A breaker's handle stands on a cross plate carried by two of these arms, 20,000 a year, which swing 25° each way on fixed studs 6.5 mm across and 2.8 mm long. With the handle upright and the stud's centre as datum, the plate's underside is 42 mm out; a 5 mm pin joining the arms sits 33.7 mm out and 16.6 mm toward OFF, and a reset slide is pushed by a 4 mm radius centred 38 mm out and 19 mm toward OFF. Springs always pull the plate toward the studs, with up to 530 N an arm, and a heavy hand at the OFF stop puts 350 N on the pin at each arm.

Since the springs always pull inward, the arm needs no closed bearing. Its foot is an open fork, 6.7 mm wide, which drops onto the stud at assembly and is held there by the springs.

The stud's length allows 2.8 mm, so the arm is blanked from 2.5 mm steel. On the stud the springs bear with 530 / (6.5 × 2.5) = 33 MPa, and the pin bears with 350 / (5 × 2.5) = 28 MPa. Both are low for S355.

The top edge is straight for about 25 mm under the plate, which gives room for the weld. At its OFF end the corner is rounded to 4 mm and forms the nose that pushes the reset slide. The pin's hole is a 0.03 mm press fit. It is reamed after welding, through both arms at once, because welding would pull separate holes out of line.

CAD program (OpenSCAD, mm):

```openscad
// Support arm. The main springs seat its fork on the handle stud.

$fn = 96;

SWING = 25;
SHEET = 2.5;
PIN_D = 5;
PRESS = -0.03;
RUN = 0.1;
RESET = [-29.3, 23.5];
YOKE_V = [42, 46];
ARM_NOSE = [-19, 38];
ARM_NOSE_R = 4;
STUD_D = 6.5;
eps = 0.01;

nose = ARM_NOSE[0] - ARM_NOSE_R;
slot = STUD_D + 2 * RUN;

function xy(c) = [c[0], c[1]];
function unit(v) = v / norm(v);

// Arc that rounds corner c, between its neighbours before and after.
function rounded(before, c, after) =
    let (
        u = unit(xy(before) - xy(c)),
        v = unit(xy(after) - xy(c)),
        r = c[2],
        half = acos(u * v) / 2,
        centre = xy(c) + unit(u + v) * r / sin(half),
        start = atan2(-u[1], -u[0]) - 90,
        sweep = 180 - 2 * half,
        steps = ceil($fn * sweep / 360)
    )
    [for (i = [0:steps])
        let (a = start + sweep * i / steps)
        centre + r * [cos(a), sin(a)]];

// A convex face from counterclockwise corners [x, y, radius].
module outline(corners) {
    n = len(corners);
    polygon([for (i = [0:n - 1])
        each rounded(corners[(i + n - 1) % n], corners[i], corners[(i + 1) % n])]);
}

module arm() {
    difference() {
        outline([
            [11, YOKE_V[0], 0.5],
            [nose, YOKE_V[0], ARM_NOSE_R],
            [nose, 29, 5],
            [-7.5, -6, 2],
            [8, -6, 2],
            [11, 20, 5]
        ]);
        hull()
            for (y = [-10, 0])
                translate([0, y]) circle(d = slot);
    }
}

difference() {
    linear_extrude(height = SHEET) arm();
    rotate([0, 0, -SWING])
        translate([RESET[0], RESET[1], -eps])
            cylinder(d = PIN_D + PRESS, h = SHEET + 2 * eps);
}
```
